On a hand-cranked lift, this piece sits between the handwheel and the upper thrust bearing, and passes the screw's downward pull into that bearing: about 90 N in use, and 3 kN when someone winds the lift hard against its top stop. Take the screw's shoulder as zero: below it the screw is 12 mm in diameter, with the shoulder's outer edge broken to 11.67 mm, above it 9.98 mm, and the bearing's rotating washer (bore 12, outside 25.7) lies level with the shoulder. The bakelite wheel hub, 39 mm across, starts 21 mm up, and an M8 nut above it is tightened to 8 N m; a fixed cover sheet with a 27 mm hole surrounds the piece from 1.8 to 3 mm up. 300 are needed a year.

The nut's 8 N m gives about 8 / (0.2 × 0.008) = 5 kN. That force must end on the screw's shoulder and not in the bearing, so one flat lower face covers both shoulder and washer. Because 5 kN exceeds the 3 kN pull, the stack stays clamped at the stop.

A 25 mm flange, 6 mm thick, covers nearly the whole washer and still turns in the 27 mm hole with 1 mm to spare all round. Above it 16 mm is enough: the ring round the bore has 121 mm², so it sees 41 MPa, and the bakelite hub on top of it about 47 MPa.

The bore is 10.1 mm, an easy slide over the 9.98 mm seat. Its lower edge is broken by only 0.2 mm, since the shoulder is narrow: about 20 mm² of contact carries the 5 kN at 250 MPa, the highest stress in the piece, which cold-drawn bar bears.

It is turned from free-cutting bar. The bearing face is cut in a second chucking, and the piece is blackened.

CAD program (build123d, mm):

```python
"""Thrust sleeve."""

from build123d import *

WHEEL_BORE = 10
SLEEVE_L = 21
SLEEVE_D = 16
SLEEVE_BORE = WHEEL_BORE + 0.1
SLEEVE_FLANGE_D = 25
SLEEVE_FLANGE_H = 6


def outline(points, radii=()):
    """A polygon; radii maps a corner's number to its radius."""
    with BuildSketch() as shape:
        with BuildLine():
            Polyline(*points, close=True)
        make_face()
        for k in radii:
            fillet(shape.vertices().sort_by_distance((*points[k], 0))[0], radii[k])
    face = shape.face()
    return Sketch([face if face.normal_at().Z > 0 else -face])


def turned(profile, mode=Mode.ADD):
    """Revolves (diameter, z) points about z."""
    revolve(Plane.XZ * outline([(d / 2, z) for d, z in profile]), Axis.Z, mode=mode)


with BuildPart() as sleeve:
    turned([(SLEEVE_BORE + 0.4, 0), (SLEEVE_FLANGE_D, 0), (SLEEVE_FLANGE_D, SLEEVE_FLANGE_H - 1), (SLEEVE_FLANGE_D - 2, SLEEVE_FLANGE_H), (SLEEVE_D, SLEEVE_FLANGE_H),
            (SLEEVE_D, SLEEVE_L - 0.3), (SLEEVE_D - 0.6, SLEEVE_L), (SLEEVE_BORE, SLEEVE_L), (SLEEVE_BORE, 0.2)])

result = sleeve.part
```
